- Holds the last lens of the illuminator above a photomask, adjustable in height, and lets nitrogen into the space over the mask.
- Datum: underside of the mirror mount's plate, measured downward. The mount's M90 x 1 outside thread ends at 17 mm; its bore is 80 mm.
- Lens: 86 mm across, 3 mm rim, flat side down at 26 mm, bulging 10.7 mm upward.
- A threaded ring, M90 x 1 and 5 mm high, holds the lens from above.
- A 7 mm lock ring on the mount's thread needs the space down to 7.5 mm.
- The support arm's hollow edge has a 57.5 mm radius, down to 10 mm.
- The mask is 76.2 mm square. Its top is at 45 mm and can rise 2 mm.
- Nitrogen comes by an M5 barb from the side.
- 40 a year.

The retaining ring and the mount have the same thread, so one M90 x 1 bore serves both. The lens goes in first, then its ring, then the cell screws onto the mount. Between ring and mount 1 mm remains.

The cell is turned from aluminium, 23.5 mm high, from 7.5 to 31 mm below the plate. It clears the raised mask by 12 mm. The lens lies on a ledge with an 80 mm opening, in an 86.1 mm seat.

The outside is 113 mm, 1 mm clear of the arm. The 11.5 mm wall takes the barb's thread and drilling and leaves about 2.3 mm to the thread relief. A 2 mm hole leads the nitrogen down through the lower face. Straight down, it would leave 49 mm from the axis. That is beside the mask, whose edge is 38.1 mm from the axis, rather than over it, and the jet would miss the mask. So the hole slants 30° inward on its way down from the barb's drilling. It leaves the lower face 43.8 mm from the axis, keeps 1.3 mm from the thread relief, and meets the mask 35.7 mm from the axis, or 36.9 mm when the mask is raised. The cooling still has to be tested.

A 14 mm wide notch is milled in the lower rim. The part is anodised black.

The model, in OpenSCAD:

```openscad
// Condenser cell. z = 0 is its lower face, 31 mm below the mirror mount's plate, and z points up.

$fn = 96;
eps = 0.01;

CONDENSER_D = 113;
CONDENSER_THREAD = 90;
UNDERCUT_D = CONDENSER_THREAD + 0.3;

// Revolves a closed profile of [diameter, z] about the z axis.
module turned(profile) {
    rotate_extrude($fn = 360)
        polygon([for (p = profile) [p[0] / 2, p[1]]]);
}

// A block with upright edges rounded by r.
module block(x0, x1, y0, y1, z0, z1, r) {
    translate([x0, y0, z0])
        linear_extrude(z1 - z0)
            translate([r, r])
                offset(r = r)
                    square([x1 - x0 - 2 * r, y1 - y0 - 2 * r]);
}

module bore(d, z0, z1) {
    translate([0, 0, z0])
        cylinder(d = d, h = z1 - z0);
}

// Places children on the barb's face, z pointing outwards and y up.
module at_condenser_barb() {
    rotate([0, 0, 28])
        translate([CONDENSER_D / 2 - 0.5, 0, 9])
            rotate([90, 0, 90])
                children();
}

// Spot face, M5 thread and drilling for a barb.
module barb_port(depth, drill = 2.5) {
    bore(9, 0, 3);
    bore(5, -6.5, eps);
    bore(drill, -depth, eps);
}

difference() {
    turned([
        [80, 0],
        [CONDENSER_D - 1.5, 0],
        [CONDENSER_D, 0.8],
        [CONDENSER_D, 22.7],
        [CONDENSER_D - 1.5, 23.5],
        [CONDENSER_THREAD, 23.5],
        // The groove in which the inside thread runs out
        [CONDENSER_THREAD, 8.6],
        [UNDERCUT_D, 8.6],
        [UNDERCUT_D, 7],
        [86.1, 7],
        [86.1, 5],
        [80, 5]
    ]);

    rotate([0, 0, -32])
        block(46, 60, -7, 7, -eps, 5, 2);

    // Nitrogen that cools the mask; its hole slants 30 degrees inward, to reach over the mask's edge
    at_condenser_barb() {
        barb_port(8.5);
        translate([0, 0, -7])
            rotate([90 + 30, 0, 0])
                bore(2, 0, 12);
    }
}
```
